Each wheel of a small rover hangs on two equal links, one above and one below its motor; 2,400 links a year.

The pivots are 66 mm apart. At both, a 4.95 mm pin spans two walls that stand 46 mm apart. Plastic bushes turn on the pins: 5 bore, 7 outside, 5 long, with a flange 11 across and 1 thick. The outer end swings 10 mm up and 2.5 down.

The motor, 37 mm across, lies lengthwise between the pins' ends. At full bump it reaches 4.4 mm above the level of the upper link's inner pivot. Below the lower link the floor is 10.5 mm from the inner pivot. On the upper link a damper with a 15 mm spring seat comes down to the middle of the outer pin, leaning inward.

In a bump the lower link is pulled with 117 N. Both positions should take the same part.

The link must hold two pins parallel and leave room for a motor, so I make it a channel: a web with two cheeks, folded from 1.5 mm 5052 aluminium. It is 43.5 mm wide outside. With the two bush flanges that leaves 0.25 mm of play at each wall. Between the cheeks there is 40.5 mm, enough for the motor.

The web's outer face lies 7 mm from the pivots. Turned away from the motor, it clears the motor on the upper link and the floor on the lower one, and one part does both.

The bush seats are drilled and reamed to 7 mm through both cheeks in one pass after folding, so they are in line. Round each seat is an eye of 6 mm radius. Half of 117 N on 7 x 1.5 mm is under 6 MPa.

At the outer end the web has a notch 22 mm wide and 24 deep from the pivot, which leaves 3.5 mm on each side of the spring seat.

The model, in CadQuery:

```python
"""Link, the way up of the lower one: the origin is on the web's outer face, 7 mm below the inner pivot, and x runs to the outer pivot."""

import cadquery as cq

ALU = 1.5
INNER_PIVOT = 8  # from the middle plane
OUTER_PIVOT = 74
LINK_L = OUTER_PIVOT - INNER_PIVOT
PIVOT_L = 46  # between the two walls that a pin spans
LINK_PLAY = 0.25  # at each bush of a folded link
BUSH_D = 7  # seat H7; the bush is sold oversize
BUSH_T = 1
LINK_W = PIVOT_L - 2 * (BUSH_T + LINK_PLAY)
LINK_EYE = 6
LINK_RISE = 7
LINK_NOTCH = (24, 22)

length, height = LINK_L + 2 * LINK_EYE, LINK_RISE + LINK_EYE

inside = (
    cq.Workplane("XY", origin=(LINK_L / 2, 0, ALU))
    .box(length + 2, LINK_W - 2 * ALU, height, centered=(True, True, False))
    .edges("|X and <Z")
    .fillet(ALU)
)
notch = (
    cq.Workplane("XY")
    .center(LINK_L, 0)
    .rect(2 * LINK_NOTCH[0], LINK_NOTCH[1])
    .extrude(ALU)
    .edges("|Z")
    .fillet(6)
)
pivots = (
    cq.Workplane("XZ")
    .pushPoints([(x, LINK_RISE) for x in (0, LINK_L)])
    .circle(BUSH_D / 2)
    .extrude(LINK_W, both=True)
)

link = (
    cq.Workplane("XY", origin=(LINK_L / 2, 0, 0))
    .box(length, LINK_W, height, centered=(True, True, False))
    .edges("|X and <Z")
    .fillet(2 * ALU)
    .cut(inside)
    .edges("|Y and >Z")
    .fillet(LINK_EYE)
    .cut(notch)  # room for the damper
    .cut(pivots)
)

result = link
```
